A 2 kg robot walks on table tops and often stands on one foot. Please design its sole.
1. Datum: the middle of the foot bracket, on the floor; x sideways, y backward, mm.
2. The bracket stands on the sole with a flat floor of 42 x 41. It has captive M2 threads at x ±14, y ±11, starting 0.4 above the sole's upper face.
3. The ankle is above y 0. The robot leans forward and back over its foot, so support should reach at least 50 each way.
4. The robot's centre plane is 43 to the inner side, and the other foot must have its own half.
5. All the weight, 20 N, can rest on the toe's edge.
6. Nothing may stand proud below, or the robot rocks.
7. 1,000 a year, half for each foot, and preferably one part for both.

I make the sole from 1.5 mm 5052-H32, laser cut, with both long edges turned up 7 mm. It is 70 mm wide and runs from 58.5 mm in front of the ankle to 55 mm behind. That leaves 8 mm to the robot's centre plane on the inner side. It is symmetrical, so it fits either foot.

The screws decide the thickness. Countersunk M2 heads lie flush below, and their 90 degree sink is 1 mm deep. In 1.5 mm sheet 0.5 mm of straight hole remains; in 1.2 mm only 0.2 would.

With 20 N on the toe's edge, the lever to the front screws is 47.5 mm. Across the two sinks about 55 mm of flat is left, so even without the rims the stress is 950/(55 x 1.5²/6) = 46 MPa. The rims stiffen it further.

The toe's corners are cut back by 11 mm. The rims have no holes. Nothing is fastened to them, and a 2.4 mm hole 4.5 mm above the floor would begin only 0.3 mm above the bend, so turning up the rim would pull it oval.

The model, in OpenSCAD:

```openscad
// Sole.

$fn = 96;

SOLE_T = 1.5;
SOLE_W = 70;
SOLE_TOE = -58.5;
SOLE_HEEL = 55;
SOLE_RIM = 7;
TOE_CLIP = 11;  // the rims stay plain: a hole in them would lie too near the bend
SOLE_SCREWS = [for (x = [-14, 14], y = [-11, 11]) [x, y]];
SINK_D = 4.4;  // ISO 15065 countersink for an ISO 7046 M2 screw
SINK_CLEAR = 2.4;
CORNER_R = 2;  // rim ends and toe corners
eps = 0.01;

half = SOLE_W / 2;
flat = SOLE_W / 2 - 2 * SOLE_T;
rim_end = SOLE_TOE + TOE_CLIP;

// Area within the sheet's skin, moved inward by inset, up to the height top.
module trough(inset, top) {
    hull() {
        for (x = [-flat, flat])
            translate([x, 2 * SOLE_T]) circle(r = 2 * SOLE_T - inset);
        translate([inset - half, 2 * SOLE_T])
            square([SOLE_W - 2 * inset, top - 2 * SOLE_T]);
    }
}

// Section of the sheet, bent up into a rim on each side with an inside radius of SOLE_T.
module bent() {
    difference() {
        trough(0, SOLE_RIM + eps);
        trough(SOLE_T, SOLE_RIM + 2 * eps);
    }
}

// Side view of the rims, with their upper corners rounded.
module rim_side() {
    hull() {
        for (y = [rim_end + CORNER_R, SOLE_HEEL - CORNER_R])
            translate([y, SOLE_RIM - CORNER_R]) circle(r = CORNER_R);
        translate([rim_end, -eps])
            square([SOLE_HEEL - rim_end, SOLE_RIM - CORNER_R + eps]);
    }
}

// The flat toe, clipped at both sides; it runs into the bent sheet by SOLE_T.
module toe() {
    clip_angle = atan2(TOE_CLIP - SOLE_T, flat - half + TOE_CLIP);
    x = half - TOE_CLIP - CORNER_R * tan(clip_angle / 2);
    hull() {
        for (side = [-1, 1])
            translate([side * x, SOLE_TOE + CORNER_R]) circle(r = CORNER_R);
        translate([-flat, rim_end - SOLE_T]) square([2 * flat, 2 * SOLE_T]);
    }
}

// Countersunk from below.
module screw_hole() {
    translate([0, 0, -eps]) {
        cylinder(h = 2 * SOLE_T, d = SINK_CLEAR);
        cylinder(h = SINK_D / 2 + eps, r1 = SINK_D / 2 + eps, r2 = 0);
    }
}

difference() {
    union() {
        intersection() {
            translate([0, SOLE_HEEL + eps, 0])
                rotate([90, 0, 0])
                    linear_extrude(height = SOLE_HEEL - rim_end + 2 * eps) bent();
            rotate([90, 0, 90])
                linear_extrude(height = SOLE_W + 2, center = true) rim_side();
        }
        linear_extrude(height = SOLE_T) toe();
    }
    for (p = SOLE_SCREWS)
        translate(p) screw_hole();
}
```
